The fixed 8 mm axles of a tracked pool robot end in its plastic side plates, and each end must shift fore and aft by 1.2 mm either way, in steps of 0.35 mm or less, to tension a belt and a track; the height may change by as much. Measured inward from the outer face, the plate has room for a seat 24 mm across over the first 3.5 mm and 20 mm across for 15.1 mm more, moulded to suit your part. Belt and track pull with up to 350 N, a 14 mm clip on the axle bears on the outer face, everything runs wet, and we use 80,000 a year.

A bore set 1.2 mm off centre turns rotation into the shift that is asked for, with no screw to corrode. To hold the setting, the outer 3.5 mm is a serrated head with 24 teeth. One tooth is 15°, which moves the axle by 0.31 mm at most. The 350 N on a 1.2 mm lever gives only 0.42 N m, and the teeth take that easily. At assembly the part is entered short of the teeth, turned with a pin spanner in two 2.2 mm holes and pushed home; the axle's clip then keeps it there. To tension again it must come out by 3.5 mm, but the head lies flush, and in smooth blind holes 2.3 mm deep nothing could pull it. So the two holes lie between the ribs and go right through the head: with the clip off, a 2.9 mm tapping screw turned into each gives pliers a hold to draw the part out.

Acetal swells little in water and moulds to a close fit. Behind the head, eight 2.2 mm ribs form a 19.6 mm body round a 13 mm hub, because a solid plug would sink and lose its roundness. The bore starts at 8.1 mm on the inner side, next to the load, and opens outward with its draft.

The part in CadQuery (millimetres):

```python
"""Axle eccentric. Built about the axis of its seat in the side plate, with the outer face at z = 15 and inward along -z. It is turned with a pin spanner until the belt is taut, and pushed home into the serration"""

import math
import cadquery as cq

FINE = 0.6  # degrees: on ribs, bosses and bores
AXLE_D = 8
THROW, ECCENTRIC_D, ECCENTRIC_HEAD, SERRATION = 1.2, 19.6, 3.5, (24, 10.8, 11.8)  # axle seats that tension belt and track by 0.3 a notch
HUB_FLOOR = 15
HUB_PROUD = 3.6


def lean(height, angle=FINE):
    return abs(height) * math.tan(math.radians(angle))


def polar(r, angle):
    return r * math.cos(math.radians(angle)), r * math.sin(math.radians(angle))


def post(d, z0, z1, angle=FINE, at=(0, 0)):
    """A boss or core pin, d across at z0, that narrows toward z1 by the angle."""
    high = abs(z1 - z0)
    return cq.Solid.makeCone(
        d / 2, d / 2 - lean(high, angle), high, cq.Vector(*at, z0), cq.Vector(0, 0, z1 - z0)
    )


def serration(z0, z1):
    """The toothed head, drawn at z0, with flanks that lean in toward z1."""
    teeth, root, tip = SERRATION
    outline = [polar((tip, root)[k % 2], 180 * k / teeth) for k in range(2 * teeth)]
    # every flank is equally far from the axis, so the leaning outline is a scaled one
    flank = root * tip * math.sin(math.pi / teeth) / math.dist(outline[0], outline[1])
    scale = 1 - lean(z1 - z0) / flank
    start = [cq.Vector(x, y, z0) for x, y in outline]
    end = [cq.Vector(x * scale, y * scale, z1) for x, y in outline]
    loops = [start, end]
    for k in range(2 * teeth):
        loops.append([start[k - 1], start[k], end[k], end[k - 1]])
    faces = [cq.Face.makeFromWires(cq.Wire.makePolygon(loop, close=True)) for loop in loops]
    return cq.Solid.makeSolid(cq.Shell.makeShell(faces))


SPANNER_HOLES = [polar(8.2, angle) for angle in (22.5, 202.5)]  # between the ribs; 2.9 mm tapping screws in them draw the part out

neck, tip, r = HUB_FLOOR - ECCENTRIC_HEAD, -HUB_PROUD, ECCENTRIC_D / 2

# the turned envelope that trims the ribs
envelope = (
    cq.Workplane("XZ")
    .polyline([
        (0, neck),
        (r, neck),
        (r - lean(neck - tip - 1.5), tip + 1.5),
        (r - 1.7, tip),
        (0, tip),
    ])
    .close()
    .revolve(360, (0, 0, 0), (0, 1, 0))
)

spanner_holes = (
    cq.Workplane("XY", origin=(0, 0, HUB_FLOOR))
    .pushPoints(SPANNER_HOLES)
    .circle(2.2 / 2)
    .extrude(neck - 1 - HUB_FLOOR)
)

rib_start, rib_end = AXLE_D / 2, r + 1
eccentric = (
    cq.Workplane("XY", origin=(0, 0, neck))
    .polarArray((rib_start + rib_end) / 2, 0, 360, 8)
    .rect(rib_end - rib_start, 2.2)
    .extrude(tip - 1 - neck, taper=FINE)
    .intersect(envelope)
    .union(post(AXLE_D + 5, neck, tip, FINE, (0, THROW)))
    .union(serration(HUB_FLOOR, neck))
    .cut(post(AXLE_D + 0.1, tip, HUB_FLOOR, -FINE, (0, THROW)))
    .cut(post(AXLE_D + 1.7, tip, tip + 0.9, 45, (0, THROW)))
    .cut(spanner_holes)  # right through the head
)

result = eccentric
```
